This is the sheet from which a servo motor's rotor core is stacked, 32 mm long. The core carries magnets on its outside and sits on the shaft.

From the axis: the shaft's seat is 25.00 mm in diameter, with a slot 3.2 mm wide whose floor lies at radius 11.2. The magnets are arcs with an inner radius of 18.5 mm and an outer one of 21.5 mm, each 33° wide, ten around the core. They stand in two rows, each half the core's length, and one row must be turned 3° against the other. The sheets have to place the magnets, as the gluing has no jig.

Peak torque is 6.8 N m for the whole core. The gap field is about 1 T. At 64 sheets a motor we need 192,000 a year, and we'd like to pay for one die only.

At 192,000 a year the sheet is stamped, from 0.5 mm M400-50A. A compound die cuts bore and rim in one stroke, so they run true to each other.

The rim is 37 mm for the magnets' inner radius. Between two magnets there is 3°, about 1 mm, and a rib 0.8 wide and 0.6 high fits there and places them. To get both rows from one die, I set the ribs 1.5° off the symmetric position about the tab. Half of the sheets are turned over, and their ribs then stand 3° away from the others.

The bore is 25.06 mm, so the sheets slide on by hand. A 3.1 mm tab reaches in to radius 11.4 and takes the shaft's slot; even if the tabs carried all the torque alone, they would see about 25 MPa. The ring is 6 mm wide. Half a magnet's flux, 6.2 mm of its outer arc at 1 T, gives 1.04 T in it, well below saturation.

The part in OpenSCAD (millimetres):

```openscad
// Rotor lamination.

$fn = 96;

SHEET = 0.5;
SLOT_R = 0.3;
ROTOR_D = 37;
ROTOR_SEAT_D = 25;
ROTOR_PLAY = 0.06;
POLES = 10;
STAGGER = 3;
POLE_RIB = [0.8, 0.6];  // width and height of the ribs between the magnets; half the stack is turned over, which staggers them
POLE_RIB_R = 0.2;
TAB_W = 3.1;
TAB_AT = 11.4;

eps = 0.01;

module rounded(r) {
    offset(r = r) offset(delta = -r) children();
}

module filleted(r) {
    offset(r = -r) offset(delta = r) children();
}

module outline() {
    filleted(POLE_RIB_R) {
        circle(d = ROTOR_D, $fn = 360);
        for (i = [0 : POLES - 1])
            rotate((360 / POLES + STAGGER) / 2 + i * 360 / POLES)
                translate([ROTOR_D / 2, 0])
                    rounded(POLE_RIB_R)
                        square([2 * POLE_RIB[1], POLE_RIB[0]], center = true);
    }
}

module tab() {
    translate([-TAB_W / 2, TAB_AT])
        rounded(SLOT_R)
            square([TAB_W, 4]);
}

union() {
    difference() {
        linear_extrude(SHEET) outline();
        translate([0, 0, -eps])
            cylinder(d = ROTOR_SEAT_D + ROTOR_PLAY, h = SHEET + 2 * eps, $fn = 360);
    }
    linear_extrude(SHEET) tab();
}
```
